A small wheel runs ahead of the machine and drops when it reaches a ditch across its path. Please design the lever between its pivot and its axle block.

From the pivot's centre, x forward, y to the left, z up: the pivot boss has a flat face at x = 30, 60 high and 70 wide. The lever must run straight ahead to about x = 130, past the parts beside it. The axle block, 50 square, is centred at (1047, −400, −247), and its face toward the lever looks back and up at 45°. The wheel's middle is at y = −500. Both ends are welded.

A furrow wall can push the wheel straight back with 2 kN. The lever falls by its own weight and works in mud. In a deep ditch it falls onto a stop, turned 41° down about the pivot from the position given here. Two are needed a year.

The lever has to step 400 sideways and then dip, so it bends in two planes. One bent tube does this without joints, and a round section takes bending from any side.

The push decides the section, and is worst with the lever down on its stop: 2 kN acting 500 to the side and 875 below the pivot gives 2.0 kNm at the boss. S355 tube of 42 x 8 has a modulus of 6,200 mm³, so it sees about 325 MPa and yields near 2.2 kN. It holds, with only a tenth in hand. The thick wall also adds weight that helps the wheel drop.

Both bends have a radius of 126, three times the diameter, so one former serves. The first turns 32° to the right after 103 mm of straight tube; the second turns 53° down into the last leg. Straights of about 646 and 262 follow the bends and give the bender room to grip. The ends are square to the tube, flat against boss and block.

The model, in CadQuery:

```python
"""Right feeler."""

import math
import cadquery as cq


def sin(a):
    return math.sin(math.radians(a))


def cos(a):
    return math.cos(math.radians(a))


FEELER_BOSS = 60
FEELER_D, FEELER_WALL, FEELER_R, FEELER_KNEE, FEELER_CRANK, FEELER_DROP, FEELER_DIP = 42, 8, 126, 800, 400, 350, 45
FEELER_TIP = (FEELER_KNEE + FEELER_DROP * cos(FEELER_DIP), -FEELER_CRANK, -FEELER_DROP * sin(FEELER_DIP))
FEELER = [(FEELER_BOSS / 2, 0, 0), (170, 0, 0), (FEELER_KNEE, -FEELER_CRANK, 0), (FEELER_TIP[0] - 25 * cos(FEELER_DIP), -FEELER_CRANK, FEELER_TIP[2] + 25 * sin(FEELER_DIP))]

path = cq.Wire.makePolygon([cq.Vector(*p) for p in FEELER]).fillet(FEELER_R)

result = (
    cq.Workplane("YZ", origin=FEELER[0])
    .circle(FEELER_D / 2)
    .circle(FEELER_D / 2 - FEELER_WALL)
    .sweep(path)
)
```
